A round gripper stem slides 10 mm through a brass bushing and mustn't turn by more than about half a degree. This pin prevents the turning and also stops the stem at the end of its way in, with up to 300 N along the stem.

All distances are from the stem's axis, and the pin stands square to it. The bushing has a flat at 7 mm, with a 4 mm H7 hole from there to its 8.2 mm bore. The stem is 7.95 mm in diameter; its greased keyway is 3 mm wide, with its floor at 2.6 mm and round ends. The bushing's outside carries an M16 × 1.5 thread, and a nut with a 14.4 mm minor diameter must run over the fitted pin. Nothing may work loose on a moving robot. We build 3,000 tools a year with one pin in each.

The pin has two diameters. The 4.04 mm body presses into the 4 mm hole and needs no other fastening. It is 2.8 mm long, so it ends 0.1 mm short of the bushing's bore and can't touch the stem. The 2.95 mm nose leaves 0.05 mm of play in the keyway and stops 0.3 mm above its floor, which makes the pin 4.1 mm long.

At the stop, 300 N acts about 0.76 mm from the body: 228 N mm / 2.52 mm³ = 90 MPa in bending. Stainless 303 carries that, resists corrosion and turns well.

Pressed flush with the flat, a square outer rim would reach 7.29 mm from the axis and catch the nut, whose thread starts at 7.2 mm. A bevel 1 mm wide and 0.2 mm deep brings it down to about 7.1 mm.

The part in CadQuery (millimetres):

```python
"""Guide pin. z = 0 is its outer face; the nose points to -z."""

import cadquery as cq

EDGE = 0.3  # broken edges and small lead-ins
KEYWAY_W, KEYWAY_FLOOR = 3, 2.6  # the floor from the axis
KEY_PLAY, KEY_AIR = 0.05, 0.3  # beside and under the pin's nose; once plated, the stem can turn 0.3 degrees each way
PIN_D, PIN_PRESS, PIN_BODY_L = 4, 0.04, 2.8  # pressed in flush with the flat, in a hole that is H7 after plating
PIN_BEVEL_W, PIN_BEVEL_L = 1, 0.2  # keeps its outer rim down at the thread's root, so that a locknut runs over it
PIN_EDGE = 0.1
BUSH_FLAT = 7  # the bushing's flat, from the stem's axis
PIN_L = BUSH_FLAT - KEYWAY_FLOOR - KEY_AIR

r, nose = (PIN_D + PIN_PRESS) / 2, (KEYWAY_W - KEY_PLAY) / 2
pin = (
    cq.Workplane("XZ")
    .polyline([
        (0, 0),
        (0, -PIN_L),
        (nose - PIN_EDGE, -PIN_L),
        (nose, -PIN_L + PIN_EDGE),
        (nose, -PIN_BODY_L),
        (r - EDGE, -PIN_BODY_L),
        (r, -PIN_BODY_L + EDGE),
        (r, -PIN_BEVEL_L),
        (r - PIN_BEVEL_W, 0),
    ])
    .close()
    .revolve(360, (0, 0, 0), (0, 1, 0))
)

result = pin
```
